Your part holds the only bearing of a gripper's screw spindle and keeps soil off it from above. It also stops the nut at the end of its stroke.

Zero is the top of the 10 mm carrier plate, which has a 23 mm reamed hole for it.

- Bearing: 626 sealed, 6 x 19 x 6 mm, its top at +10 mm.
- Spindle: above the bearing its neck is 7.6 mm in diameter. Below the bearing is an M6 lock nut, 7 mm high.
- Nut: 18 mm across its body, it lands at +20 mm.
- Fingers and posts stand around it from 17 mm radius outward.

While gripping, the spindle pushes the bearing upward with up to 460 N. When opening, the push reverses. Don't rely on a press fit for either. The bearing goes in and out from below. One per machine, five machines a year.

Every surface is round on one axis, so it is turned from 6061-T6 bar.

The 460 N goes through shoulders and rings only. Upward, the bearing meets a shoulder under the roof, and the housing is held by a 23 mm circlip under the carrier. Downward, a 19 mm circlip holds the bearing, and the 26 mm head rests on the carrier. This circlip is an inverted one, JV 19 x 1: the lugs of a plain one reach in to about 12 mm, less than 0.5 mm from the corners of the lock nut, which turns between them and is 11 mm across. The press on the 23.04 mm spigot only takes out play.

The inner circlip's groove lies above the carrier, inside the 26 mm head, where 3 mm of wall remain. In the spigot it would have cut into a wall of 1.7 mm. The thinnest place in the path of the load is at the outer groove, 1.2 mm, where 460 N on 79 mm² make 6 MPa.

The roof closes to an 8 mm hole, 0.2 mm clear of the neck, so little soil gets in. It is 9 mm thick and its flat top at +20 mm stops the nut. A 15 mm recess above the bearing keeps the inner ring from rubbing.

CAD program (CadQuery, mm):

```python
"""Bearing housing. Its roof closes round the spindle's neck against grit, and stops the nut. A shoulder and a circlip trap the bearing in it, and another pair trap it in the carrier. The brief's zero, the carrier's top, lies at z = -58."""

import cadquery as cq

BEARING_D = 19
BEARING_W = 6
BEARING_Z = -54
CARRIER_Z = -68
CARRIER_T = 10
HOUSING_D, HOUSING_BODY, HOUSING_BORE, HOUSING_RELIEF, HOUSING_FOOT, HOUSING_TOP, HOUSING_PRESS, BEARING_PRESS = 23, 26, 8, 15, -72, -38, 0.04, 0.01
# the grooves' diameters and widths, to DIN 472 for a 19 bore and DIN 471 for a 23 shaft
BEARING_CLIP_GROOVE, BEARING_CLIP_WIDTH = 20, 1.1
HOUSING_CLIP_GROOVE, HOUSING_CLIP_WIDTH = 22, 1.3


def turned(profile):
    """A profile of (radius, z), revolved about z."""
    return cq.Workplane("XZ").polyline(profile).close().revolve(360, (0, 0, 0), (0, 1, 0))


BEARING_TOP = BEARING_Z + BEARING_W
SEAT_R, PRESS_R = (BEARING_D - BEARING_PRESS) / 2, (HOUSING_D + HOUSING_PRESS) / 2
HOUSING_HEAD = [(HOUSING_BODY / 2 - 2, HOUSING_TOP), (HOUSING_BODY / 2, HOUSING_TOP - 2), (HOUSING_BODY / 2, CARRIER_Z + CARRIER_T)]
HOUSING_SPIGOT = [(PRESS_R, CARRIER_Z + CARRIER_T), (PRESS_R, HOUSING_FOOT + 1), (PRESS_R - 0.4, HOUSING_FOOT)]
HOUSING_INSIDE = [(SEAT_R + 0.8, HOUSING_FOOT), (SEAT_R + 0.3, HOUSING_FOOT + 0.5), (SEAT_R + 0.3, BEARING_Z - 4.5), (SEAT_R, BEARING_Z - 3.5), (SEAT_R, BEARING_TOP),
                  (HOUSING_RELIEF / 2, BEARING_TOP), (HOUSING_RELIEF / 2, BEARING_TOP + 1)]

under = CARRIER_Z - HOUSING_CLIP_WIDTH
housing = turned([*HOUSING_HEAD, *HOUSING_SPIGOT, *HOUSING_INSIDE, (HOUSING_BORE / 2, BEARING_TOP + 1), (HOUSING_BORE / 2, HOUSING_TOP)])
bearing_groove = cq.Workplane("XY", origin=(0, 0, BEARING_Z)).circle(BEARING_CLIP_GROOVE / 2).extrude(-BEARING_CLIP_WIDTH)
housing_groove = turned([(HOUSING_CLIP_GROOVE / 2, under), (HOUSING_D, under), (HOUSING_D, CARRIER_Z), (HOUSING_CLIP_GROOVE / 2, CARRIER_Z)])

result = housing.cut(bearing_groove).cut(housing_groove)
```
